A generator's radiator stands on rubber feet. A rod on each side runs back to the engine and steadies its top. Design the bracket that joins the rod to the radiator on the far side, 300 a year.

The datum is the rear of two M6 threads in the radiator's side, at the outer face of its cover sheet. The second thread is 44 mm further forward, at the same height. The rod is 8 mm thick and runs level, fore and aft. Its axis lies 37 mm above the datum and 25 mm inward of the cover's face. Rubber bushes, 34 mm across and 16 mm long, clamp the bracket from both sides, and their joint is 64 mm behind the datum.

Allow 150 N along the rod, both ways, with steady shaking. Warm, damp air blows past.

The bolts go in from the side and the rod runs fore and aft, so the bracket needs two faces at right angles. One piece of 3 mm S235 does this, laser-cut, folded once and zinc-plated.

The long face lies on the cover and has two 6.6 mm holes for the M6 bolts. Its rear end turns inward by 50 mm and has a 9 mm hole for the rod. This flange is 46 mm high, so the 34 mm bushes bear fully on flat sheet, clear of the bend and the edges.

The 150 N act 25 mm from the cover's face and bend the flange at its root. There 150 x 25 / (46 x 3² / 6) gives 54 MPa, both ways. Under steady shaking, S235 with cut edges and a fold bears about 100 MPa, so the flange holds. The upper front corner carries nothing and is cut away on a slope.

CAD program (FreeCAD, mm):

```python
"""Far ear, the bracket for the rod on the far side.

X points to the rear, Y outward and Z up. The brief's datum lies at (-852, 255, 1196).
"""

import FreeCAD as App
import Part
from FreeCAD import Vector
from math import sqrt

RADIATOR_Y = 253
CHEEK_T = 2
EAR_BOLTS = [(-896, 1196), (-852, 1196)]
EAR_X = -788
STAY_TOP = (230, 1233)
X, Y, Z = Vector(1, 0, 0), Vector(0, 1, 0), Vector(0, 0, 1)

CLEAR = {4: 4.5, 5: 5.5, 6: 6.6, 8: 9, 10: 11, 12: 13.5}
side = 1
t = 3  # sheet thickness
r = 3  # inside bend radius

y = side * (RADIATOR_Y + CHEEK_T + 3)


def section_point(u, v):
    """A point u in from the flange's outer face and v in from the ear's outer face."""
    return Vector(EAR_X - u, y - side * v, 1184)


def bend(radius):
    """The quarter arc about the bend's centre, from the flange to the ear."""
    c = r + t
    k = radius / sqrt(2)
    return Part.Arc(
        section_point(c - radius, c),
        section_point(c - k, c - k),
        section_point(c, c - radius),
    ).toShape()


def line(a, b):
    return Part.LineSegment(a, b).toShape()


# Folded sheet
width = EAR_X + 912
section = Part.Wire([
    line(section_point(0, 50), section_point(0, r + t)),
    bend(r + t),
    line(section_point(r + t, 0), section_point(width, 0)),
    line(section_point(width, 0), section_point(width, t)),
    line(section_point(width, t), section_point(r + t, t)),
    bend(r),
    line(section_point(t, r + t), section_point(t, 50)),
    line(section_point(t, 50), section_point(0, 50)),
])
part = Part.Face(section).extrude(Z * (1258 - 1184))

# Sloping corners
cuts = []
for corners in (
    [(-912, 1206), (-825, 1258), (-912, 1258)],
    [(-838, 1184), (EAR_X, 1184), (EAR_X, 1212), (EAR_X - 14, 1212)],
):
    points = [Vector(u, -300, v) for u, v in corners]
    cuts.append(Part.Face(Part.makePolygon(points + points[:1])).extrude(Y * 600))

# Bolt holes
for u, v in EAR_BOLTS:
    cuts.append(Part.makeCylinder(CLEAR[6] / 2, 600, Vector(u, -300, v), Y))
cuts.append(Part.makeCylinder(CLEAR[8] / 2, t + 2, Vector(EAR_X - t - 1, side * STAY_TOP[0], STAY_TOP[1]), X))

for tool in cuts:
    part = part.cut(tool)

result = part.removeSplitter()
Part.show(result)
```
